This double gear drives the output wheel of a micro servo, so it carries the train's second-highest torque: 0.054 N m at stall, at up to 415 rpm. It turns on a fixed 1.2 mm steel pin held at both ends, above another gear whose top face is the datum.

- In: 8 nylon teeth, module 0.3, 20°, 6.0 mm away, tips 3.15 and roots 1.98 mm across, 0.525 thick, up to height 2.25.
- Out: 23 acetal teeth, module 0.4, 25°, 6.0 mm away on the same side, tips 9.68 and roots 8.16 mm across, 0.525 thick, height 2.35 to 6.05.
- Ratios 4 : 1 and 23 : 7.
- Housing: radius 5.05 mm round the gear's lower part, 1.96 mm above height 2.25, ceiling at 6.20.
- Play here is felt at the output.
- Greased; 500,000 a year.

The output mesh carries about 34 N at stall. Over its 3.7 mm face that gives some 55 MPa at the tooth roots, and the wheel below sees about 57. Moist nylon yields near 45 MPa, so this gear is acetal, at 65. It is injection moulded in one piece.

The ratios fix 32 and 7 teeth. Seven teeth of module 0.4 are made 0.69 mm thick, wider than the mate's, so that the two are about equally strong. They leave 0.485 mm between root and bore.

The wheel has a 2.0 mm face and is 9.9 mm across, 0.1 mm inside the housing. It stops 0.3 mm below the output wheel that passes over it. The gear is 6.1 mm high, which leaves 0.1 mm of end play.

The bore is 1.23 mm, only 0.03 over the pin, because play here reaches the output. Gate stubs are sunk in three dimples under the wheel.

The model, in CadQuery:

```python
"""Gear 3. z = 0 is its underside, drawn midway in its end play, 0.05 above the brief's datum.

GEAR_3_Z, OUTPUT_Z and GEAR_CEILING are heights above the servo's base, where that datum lies at 19.15.
"""

import math
import cadquery as cq

LEAD_IN = 0.15  # chamfer at the bore's lower mouth
MESH_3 = dict(
    module=0.3, pinion=8, wheel=32, pressure_angle=20,
    pinion_tip=1.25, wheel_tip=0.5, thickness=1.75, backlash=0.04, root_gap=0.06,
)
MESH_4 = dict(
    module=0.4, pinion=7, wheel=23, pressure_angle=25,
    pinion_tip=1.15, wheel_tip=0.6, thickness=1.73, backlash=0.04, root_gap=0.06,
)
ROOT_RISE = 0.3  # height of the round roots, in modules
GEAR_3_Z = 19.2
OUTPUT_Z = 21.5
FACE_3 = 2.0
FACE_4 = 3.7
END_PLAY = 0.05
GAP = 0.1
GATE_R, GATES, DIMPLE_D, DIMPLE_H = 3.1, 3, 1.3, 0.25  # dimples that sink the gate stubs under the wheel
GEAR_CEILING = OUTPUT_Z + FACE_4 + GAP + END_PLAY
SLOW_BORE = 1.23


def tooth_outline(mesh, teeth, addendum, mate_addendum, thickness, first):
    """Involute spur teeth, the first one centred on the angle `first`; the round root clears the mate's tips."""
    alpha, module = math.radians(mesh["pressure_angle"]), mesh["module"]
    base = module * teeth / 2 * math.cos(alpha)
    root, tip = module * (teeth / 2 - mate_addendum) - mesh["root_gap"], module * (teeth / 2 + addendum)

    def half_angle(r):
        roll = math.acos(min(base / r, 1))
        return math.degrees(thickness / teeth + math.tan(alpha) - alpha - math.tan(roll) + roll)

    def at(r, angle):
        return r * math.cos(math.radians(angle)), r * math.sin(math.radians(angle))

    foot = root + ROOT_RISE * module
    start = max(base, foot)
    radii = [start + (tip - start) * part for part in (0, 0.15, 0.4, 0.7, 1)]
    pitch = 360 / teeth
    outline = cq.Workplane("XY").moveTo(*at(foot, first - half_angle(foot)))
    for k in range(teeth):
        middle = first + k * pitch
        rising = [at(r, middle - half_angle(r)) for r in radii]
        falling = [at(r, middle + half_angle(r)) for r in reversed(radii)]
        if foot < base:
            outline = outline.lineTo(*rising[0])
        outline = (
            outline.spline(rising[1:], includeCurrent=True)
            .threePointArc(at(tip, middle), falling[0])
            .spline(falling[1:], includeCurrent=True)
        )
        if foot < base:
            outline = outline.lineTo(*at(foot, middle + half_angle(foot)))
        outline = outline.threePointArc(
            at(root, middle + pitch / 2), at(foot, middle + pitch - half_angle(foot))
        )
    return outline.close()


def pinion_outline(mesh, facing):
    """The small gear of a mesh, with a tooth toward its mate."""
    return tooth_outline(mesh, mesh["pinion"], mesh["pinion_tip"], mesh["wheel_tip"], mesh["thickness"], facing)


def wheel_outline(mesh, facing):
    """The large gear of a mesh, with a gap toward its mate."""
    thickness = math.pi - mesh["thickness"] - mesh["backlash"] / mesh["module"]
    return tooth_outline(
        mesh, mesh["wheel"], mesh["wheel_tip"], mesh["pinion_tip"], thickness, facing + 180 / mesh["wheel"]
    )


def gate_dimples():
    dimple = cq.Solid.makeCone(DIMPLE_D / 2, DIMPLE_D / 2 - GAP, DIMPLE_H)
    return cq.Workplane("XY").polarArray(GATE_R, 0, 360, GATES).eachpoint(lambda loc: dimple.moved(loc))


wheel = wheel_outline(MESH_3, 0)
face = FACE_3
pinion = pinion_outline(MESH_4, 0)
height = GEAR_CEILING - GEAR_3_Z - END_PLAY
bore = SLOW_BORE

result = (
    wheel.extrude(face)
    .union(pinion.extrude(height - face).translate((0, 0, face)))
    .cut(cq.Workplane("XY").circle(bore / 2).extrude(height))
    .faces("<Z")
    .edges(cq.selectors.NearestToPointSelector((0, 0, 0)))
    .chamfer(LEAD_IN)
    .cut(gate_dimples())
)
```
